In the greased, closed gearbox of a toy rover, this gear takes the second reduction and turns freely on a fixed 2 mm steel pin at up to about 1,200 rpm, in both directions. Along the pin from the inner thrust face at z 0, a 12-tooth acetal pinion (profile shift +0.3) drives it between z 0.2 and 4.2, it drives a 40-tooth acetal wheel (shift −0.3) between z 4.2 and 7.7, and the outer thrust face lies at z 7.9; both mates are module 0.5 with a 20° pressure angle and run 13 mm away. A 4.5 mm boss on the driven wheel's axis rises to z 4.0, the output tooth load peaks at 14 N, and 60,000 gears are needed a year.

Centres 13 mm apart at module 0.5 mean 52 teeth in each pair. That gives 40 teeth against the driving pinion and 12 against the driven wheel. The shifts mirror the mates': −0.3 on the large wheel and +0.3 on the small one, which thickens its roots.

Both mates are acetal, so this gear is nylon, since unlike plastics wear each other less. Injection moulding makes both sets of teeth and the bore in one piece.

The large wheel is 3.5 mm wide and 20.7 mm across, which clears the neighbouring boss by about 0.4 mm. The small one is 4 mm long and covers its mate's full face, or all but 0.2 mm of it when the gear lies against the inner thrust face. At 14 N its teeth then see about 14 / (3.3 × 0.5 × 0.3) = 28 N/mm².

A 1.5 mm web joins hub and rim, so no section is thick enough to sink and pull the teeth out of round. The 2.15 mm bore runs freely on the pin, and 7.5 mm of length leaves 0.4 mm of end play.

The model, in build123d:

```python
"""Second gear. z = 0 is its inner end, 0.2 from the inner thrust face when the end play is shared equally."""

import math
from functools import cache
from build123d import *

FINE_DRAFT = 0.6
LEAD_IN = 0.3  # at both ends of the bore
MODULE, TOOTH_PLAY, SHIFT = 0.5, 0.05, 0.3
SECOND = (40, 12)
INNER_ROW = 36.2
MIDDLE_ROW = 40.2
FACE = 3.5
WEB = 1.5
RIM = 1.3
GEAR_BORE = 2.15
PIN_BOSS = 4.4
UP = (Align.CENTER, Align.CENTER, Align.MIN)
CUT = Mode.SUBTRACT


def slope(angle):
    return math.tan(math.radians(angle))


def polar(start, reach, angle):
    return start[0] + reach * math.cos(math.radians(angle)), start[1] + reach * math.sin(math.radians(angle))


def posts(spots, d, root, tip, draft=FINE_DRAFT, mode=Mode.ADD):
    """Bosses or cored holes along z: d across at the tip, wider by their draft at the root."""
    high = abs(tip - root)
    with Locations(*[Location((x, y, root), (180 * (tip < root), 0, 0)) for x, y in spots]):
        if draft:
            Cone(d / 2 + high * slope(draft), d / 2, high, align=UP, mode=mode)
        else:
            Cylinder(d / 2, high, align=UP, mode=mode)


def holes(spots, d, start, end):
    posts(spots, d, start, end, 0, CUT)


def lead_ins(spots, d, mouth, way, size=LEAD_IN):
    """Chamfers at the mouths of holes that run from there along way."""
    posts(spots, d, mouth, mouth + way * size, 45, CUT)


def root_radius(teeth, shift=0, module=MODULE):
    return module * (teeth / 2 - 1.25 + shift)


@cache
def toothed(teeth, shift=0, module=MODULE):
    """An involute outline of 20 degrees, a tooth on +x."""
    pressure = math.radians(20)
    base, root, tip = module * teeth / 2 * math.cos(pressure), root_radius(teeth, shift, module), module * (teeth / 2 + 1 + shift - 0.06 * (shift > 0))
    involute = lambda a: math.tan(a) - a
    half = lambda r: math.degrees((math.pi / 2 + 2 * shift * math.tan(pressure) - TOOTH_PLAY / MODULE) / teeth + involute(pressure) - involute(math.acos(min(base / r, 1))))
    low = max(base, root + 0.05)
    at = lambda r, side, step=0: polar((0, 0), r, step * 360 / teeth + side * half(r))
    with BuildLine() as tooth:
        for side in (-1, 1):
            Line(at(root, side), at(low, side))
            ThreePointArc(at(low, side), at((low + tip) / 2, side), at(tip, side))
        Line(at(tip, -1), at(tip, 1))
        Line(at(root, 1), at(root, -1, 1))
    with BuildSketch() as gear:
        make_face([edge.rotate(Axis.Z, k * 360 / teeth) for k in range(teeth) for edge in tooth.edges()])
    return gear.sketch


def cored(teeth, shift, hub, face, floor, module=MODULE):
    """Leaves a rim and a hub, joined by the web."""
    with BuildSketch(Plane.XY.offset(face)) as ring:
        Circle(root_radius(teeth, shift, module) - RIM)
        Circle(hub / 2, mode=CUT)
    extrude(ring.sketch, floor - face, mode=CUT)


def compound_gear(wheel, pinion, long, pinion_shift, sunk=0):
    with BuildPart() as gear:
        extrude(toothed(wheel, -SHIFT), FACE)
        cored(wheel, -SHIFT, PIN_BOSS, 0, FACE - WEB)
        extrude(toothed(pinion, pinion_shift).moved(Pos(0, 0, FACE)), long - FACE)
        if sunk:
            holes([(0, 0)], PIN_BOSS + 0.6, long, long - sunk)
        holes([(0, 0)], GEAR_BORE, 0, long)
        lead_ins([(0, 0)], GEAR_BORE, 0, 1)
        lead_ins([(0, 0)], GEAR_BORE, long - sunk, -1)
    return gear.part


result = compound_gear(*SECOND, MIDDLE_ROW + FACE - INNER_ROW, SHIFT)
```
